- The dark face of a toy astronaut's helmet, seen from in front. It carries no load beyond a prodding finger.
- Datum: the helmet's centre, looking out through the face.
- Helmet: two shells closing left and right round this part. Outside radius 12.6 mm, growing to 14.2 mm toward the chin; wall 0.9 mm. The face looks out 48° below the helmet's widest level, where the outside lies 13.4 mm from the centre.
- Opening: 16.5 mm wide at the brow and 12.5 mm at the chin before its corners are rounded, 8.75 mm high in the middle.
- It must not fall out or be pushed in, and it should look set back under the brow.
- The helmet is white, and colour must not wear off.
- 50,000 a year.

Black ABS throughout keeps the colour without paint, and it glues to a helmet shell. A separate moulding also gives a sharp edge between black and white.

At the brow and the sides the visible part fits the opening with 0.1 mm to spare. Behind the wall a flange reaches 0.9 mm past the opening's edge. The two shells close in front of it, so the visor cannot come out forward, and glue stops it from going in.

The face is a dome of 22 mm radius, flatter than the helmet, with its crown 11.6 mm from the centre. It therefore lies well back in the middle. Toward the sides it follows the helmet's own curve, 0.6 mm under the surface, so no edge stands proud.

At the chin it lies further back still. The helmet bulges there, and the face stays up to 1.1 mm behind the inside of the wall. A flange level with the face would leave a slot that shows the white inside from in front and above. So the flange rises along the chin, just outside the opening's edge, by up to 1.1 mm, to 0.03 mm from the wall.

The wall is 1.3 mm and its back follows the front, and the rise along the chin is only 0.8 mm thick, so it cools without sink marks. The mould parts round the flange's edge, with the gate at a corner of the flange, out of sight.

CAD program (build123d, mm):

```python
"""Visor."""

from build123d import *

WALL = 0.9  # ABS walls
DRAFT = 1
SHELL_WALL = WALL
HELMET_AT, HELMET_R, HELMET_CHIN, HELMET_NOD = (-11.4, 115), 12.6, 14.2, 5
VISOR_DOWN, VISOR_W, VISOR_CHIN_W, VISOR_H, VISOR_SUNK, VISOR_T, VISOR_FLANGE = 43, 16.5, 12.5, 8.5, 0.6, 1.3, 0.9
VISOR_APEX, VISOR_R = 11.6, 22  # it is flatter than the helmet, and lies back under the brow


def prism(sketch, root, tip, draft=DRAFT):
    """The sketch, lying at height root, drawn up or down to tip while it narrows by the draft."""
    way = Vector(0, 0, abs(tip - root))
    solid = Solid.extrude_taper(sketch.face(), way, draft) if draft else Solid.extrude(sketch.face(), way)
    return Pos(0, 0, root) * (solid if tip > root else solid.mirror(Plane.XY))


def outline(*corners):
    """A sketch through corners (x, y) or (x, y, radius)."""
    with BuildSketch() as sketch:
        Polygon(*[c[:2] for c in corners], align=None)
        for x, y, radius in (c for c in corners if len(c) > 2):
            fillet(sketch.vertices().sort_by_distance((x, y))[0], radius)
    face = sketch.face()
    return Sketch([face if face.normal_at().Z > 0 else -face])


HELMET = Location((0, *HELMET_AT), (-HELMET_NOD, 0, 0))
FACE = Location((0, *HELMET_AT), (90 + VISOR_DOWN, 0, 0))  # z looks out through the visor


def helmet(inset):
    radius, chin = HELMET_R - inset, HELMET_CHIN - inset
    with BuildPart() as head:
        with BuildSketch(Plane.XZ):
            with BuildLine():
                CenterArc((0, 0), radius, 0, 90)
                EllipticalCenterArc((0, 0), radius, chin, start_angle=270, arc_size=90)
                Line((0, radius), (0, -chin))
            make_face()
        revolve(axis=Axis.Z)
    return HELMET * Rot(0, 0, 180) * head.part


def visor_outline(more):
    top, chin, high = VISOR_W / 2 + more, VISOR_CHIN_W / 2 + more, VISOR_H / 2 + more
    return outline((0, -high - 0.2, 30), (chin, 0.3 - high, 2.5), (top, high - 0.3, 1.2), (0, high + 0.2, 30), (-top, high - 0.3, 1.2), (-chin, 0.3 - high, 2.5))


def visor_dome(inset):
    """All that lies behind the visor's face, inset from it; z looks out from the helmet's centre."""
    flat = Pos(0, 0, VISOR_APEX - VISOR_R) * Rot(0, 90, 0) * Solid.make_sphere(VISOR_R - inset)
    return FACE.inverse() * helmet(VISOR_SUNK + inset) & flat


with BuildPart() as visor:
    add(prism(visor_outline(VISOR_FLANGE), 3, HELMET_CHIN, 0) & FACE.inverse() * helmet(SHELL_WALL + 0.03))
    add(prism(visor_outline(-0.1), 5, HELMET_CHIN, 0))
    # the dome trims only what lies within the opening; along the chin the flange rises past it to the helmet's wall
    add(prism(visor_outline(0.1), 5, HELMET_CHIN + 2, 0).cut(visor_dome(0)), mode=Mode.SUBTRACT)
    add(visor_dome(VISOR_T), mode=Mode.SUBTRACT)

result = visor.part
```
